This is the lower box of a slide-in drone battery that customers handle daily and must not be able to open. Datum: the pack's front face, middle of its underside; y toward the tail, z up.

The tunnel in the craft is 36.5 mm wide and 24.4 mm high, and the pack slides in front end first. A flat lid closes it to a total height of 24 mm.

Inside go two cells, stacked, each 32.8 × 61.6 × 10.2 mm, from y 11.8 to 73.4, and an upright board, 32.8 × 21.8 × 1 mm, between y 6.3 and 7.3. The board's power socket, 12 × 5 mm, faces forward at x -4, z 12. A USB Micro-B socket does so at x 9.3.

At the tail, an opening under the pack, 22.6 mm wide, lets a finger in to pull. Contents weigh about 80 g. 60,000 a year.

Cells and board fill nearly all the height, so the walls have to be thin: 1.0 mm of ABS in a deep cup, 36 × 75 mm at the rim and 22.9 mm high. The sides taper by only 0.6°. More would eat into the lower cell's play, as the inside is already down to about 33.5 mm at the floor for a 32.8 mm cell; at 1.6° none would be left.

The rim is plain and flat so that the lid can be welded on by ultrasound, which leaves no screws for a customer to undo.

Pairs of ribs on both side walls, 0.9 mm thick at the top and 1.2 mm at the floor, form slots that narrow from 1.4 mm to 1.1 mm. The board drops into them from above, and they take the push of the plug. Two mouths in the front wall, 12.4 × 5.4 mm and 11 × 9 mm, are for the plugs; one slide in the mould forms both. The charging mouth passes the grip of a Micro-B plug, which may be 10.6 × 8.5 mm. As the board drops in from above, its socket lies over 1 mm behind the front face, so with a mouth of 8.4 × 3.8 mm, which passes only the plug's metal shell, the grip could strike the wall before the plug is home. The larger mouth leaves 1.6 mm of wall between the two.

A 16 mm wide lip hangs 3 mm below the tail for the finger. The lower front edge is chamfered to find the tunnel.

CAD program (FreeCAD, mm):

```python
"""Battery tub. The origin is the craft's: the brief's datum lies at (0, -20, 12.5)."""

import math
import FreeCAD as App
import Part
from FreeCAD import Vector

THIN = 1.0  # walls and floor
DRAFT = 1.0
SIDES = (1, -1)
BRACE_T = 0.9
PACK, PACK_Z, PACK_R = (-18, 18, -20, 55), (12.5, 36.5), 2
PACK_MID = sum(PACK_Z) / 2
PACK_LEAD_IN, GRIP_LIP = 0.6, 3
WELD = (0.1, THIN, THIN)
TUB_RIM = PACK_Z[1] - THIN - WELD[0]
LATCH_WIDTH = 16
PACK_BOARD_Y = -12.7
BOARD_T = 1
SOCKET_X = -4
SOCKET_SIZE = (12, 5)
USB_X, USB_MOUTH = 9.3, (11, 9)  # passes the grip of a USB Micro-B plug


def slope(angle):
    return math.tan(math.radians(angle))


def rectangle(x0, x1, y0, y1, z, r=0):
    """A closed wire at height z, with corners of radius r."""
    if not r:
        return Part.makePolygon([Vector(x, y, z) for x, y in ((x1, y0), (x1, y1), (x0, y1), (x0, y0), (x1, y0))])
    k = r * (1 - math.sqrt(0.5))  # from a side to the middle of the corner's arc
    points = [Vector(x, y, z) for x, y in (
        (x1 - r, y0), (x1 - k, y0 + k), (x1, y0 + r),
        (x1, y1 - r), (x1 - k, y1 - k), (x1 - r, y1),
        (x0 + r, y1), (x0 + k, y1 - k), (x0, y1 - r),
        (x0, y0 + r), (x0 + k, y0 + k), (x0 + r, y0),
    )]
    edges = []
    for i in range(0, 12, 3):
        edges.append(Part.Arc(*points[i:i + 3]).toShape())
        edges.append(Part.LineSegment(points[i + 2], points[(i + 3) % 12]).toShape())
    return Part.Wire(edges)


def block(x0, x1, y0, y1, root, tip, draft, r=0, true_at=None):
    """A rectangle drawn along z, narrowing from root to tip. It has its true size at the tip, or at true_at."""
    x0, x1 = sorted((x0, x1))
    true_at, way = tip if true_at is None else true_at, math.copysign(slope(draft), tip - root)
    wires = []
    for z in sorted((root, tip)):
        by = (z - true_at) * way
        wires.append(rectangle(x0 + by, x1 - by, y0 + by, y1 - by, z, r - by if r else 0))
    return Part.makeLoft(wires, True, True)


def pack_body(wall=0, top=TUB_RIM):
    x0, x1, y0, y1 = PACK
    return block(x0 + wall, x1 - wall, y0 + wall, y1 - wall, top, PACK_Z[0] + wall, 0.6, PACK_R - wall, TUB_RIM)


def pack_ports(start=PACK[2] - 1):
    """Mouths of the power socket and the charging socket."""
    ports = []
    for x, w, h in ((SOCKET_X, SOCKET_SIZE[0] + 0.4, SOCKET_SIZE[1] + 0.4), (USB_X, *USB_MOUTH)):
        port = Part.makeBox(w, PACK[2] + 1.3 - start, h, Vector(x - w / 2, start, PACK_MID - h / 2))
        ports.append(port.makeFillet(0.3, [e for e in port.Edges if e.BoundBox.YLength > 1]))
    return ports


def pack_lead_in(z, way):
    """The chamfer on the pack's upper or lower front edge."""
    corners = [(PACK[2] - 1, z - way * (PACK_LEAD_IN + 1)), (PACK[2] + PACK_LEAD_IN + 1, z + way), (PACK[2] - 1, z + way)]
    profile = Part.makePolygon([Vector(PACK[0], *c) for c in [*corners, corners[0]]])
    return Part.Face(profile).extrude(Vector(PACK[1] - PACK[0], 0, 0))


def board_guides(x0, x1, root, tip):
    """A rib before and behind the battery's board, on each side."""
    return [block(side * x0, side * x1, y, y + BRACE_T, root, tip, 0.5) for side in SIDES for y in (PACK_BOARD_Y + 0.2, PACK_BOARD_Y - BOARD_T - 0.2 - BRACE_T)]


tub = pack_body().fuse(block(-LATCH_WIDTH / 2, LATCH_WIDTH / 2, PACK[3] - 1.5, PACK[3] - 0.4, PACK_Z[0] + THIN / 4, PACK_Z[0] - GRIP_LIP, DRAFT, 0.5))
tub = tub.cut([pack_body(THIN, PACK_Z[1]), *pack_ports(), pack_lead_in(PACK_Z[0], -1)])
tub = tub.fuse(board_guides(PACK[1] - 2.4, PACK[1] - 0.7, PACK_Z[0] + 0.5, PACK_Z[1] - 5))

result = tub.removeSplitter()
Part.show(result)
```
